On top of each propeller of a toy drone, a small cap hides the fixing screw and gives the rotor a bright, finished point. It spins at up to 7,000 rpm and must stay on, yet come off by hand when the propeller is changed.

It stands on the propeller's flat hub face, 8.5 mm across. From that face rises a round spigot, 6.2 mm across and 2 mm high, with eight soft ribs that reach 6.46 mm across. The screw's head, 3.2 mm across, stands on the spigot and ends 3.4 mm above the face. Nothing limits the cap closely above, but the drone's height allows no more than 23 mm. Four go on each drone, 400,000 a year.

Bright metal looks at toy cost mean a plated ABS moulding. It is fully round, so it stays balanced at speed.

The rim is 8.8 mm across, just over the hub, and the cap rises 10.5 mm to a blunt tip. The bore is 6.3 mm, so the propeller's ribs are squeezed by 0.16 mm on the diameter. That holds the cap without a screw or glue, and the soft ribs give way rather than the cap. The bore is masked during plating to keep its size.

The seat is 2.3 mm deep, 0.3 mm more than the spigot's height, so the rim always lands on the hub face first. Above it the hollow narrows toward the tip. This clears the screw's head and avoids a thick core that would sink and spoil the shine. A 0.3 mm chamfer at the mouth starts the cap on the ribs.

The part in build123d (millimetres):

```python
"""Spinner."""

from build123d import *

WALL = 1.0
WEB = 1.1
GEAR_TOP = 77.1
LEAD_IN, STUB_ROOM = 0.3, 0.3        # the mouth's chamfer, and the room left above the gear and above the spigot
HUB_TOP = 76.5
SPINNER_D, SPINNER_H = 8.8, 10.5
SPIGOT_TOP = GEAR_TOP + STUB_ROOM + WEB
SPINNER_BORE = 6.3

r, bore, deep = SPINNER_D / 2, SPINNER_BORE / 2, SPIGOT_TOP - HUB_TOP + STUB_ROOM
with BuildPart() as spinner:
    with BuildSketch(Plane.XZ):
        with BuildLine():
            side = ThreePointArc((r, 0), (0.78 * r, 0.53 * SPINNER_H), (0.4, SPINNER_H))
            Polyline(side @ 1, (0, SPINNER_H), (0, SPINNER_H - 1.5), (0.5, SPINNER_H - 1.7), (bore - WALL, 0.54 * SPINNER_H), (bore, deep), (bore, LEAD_IN), (bore + LEAD_IN, 0), (r, 0))
        make_face()
    revolve(axis=Axis.Z)

result = spinner.part
```
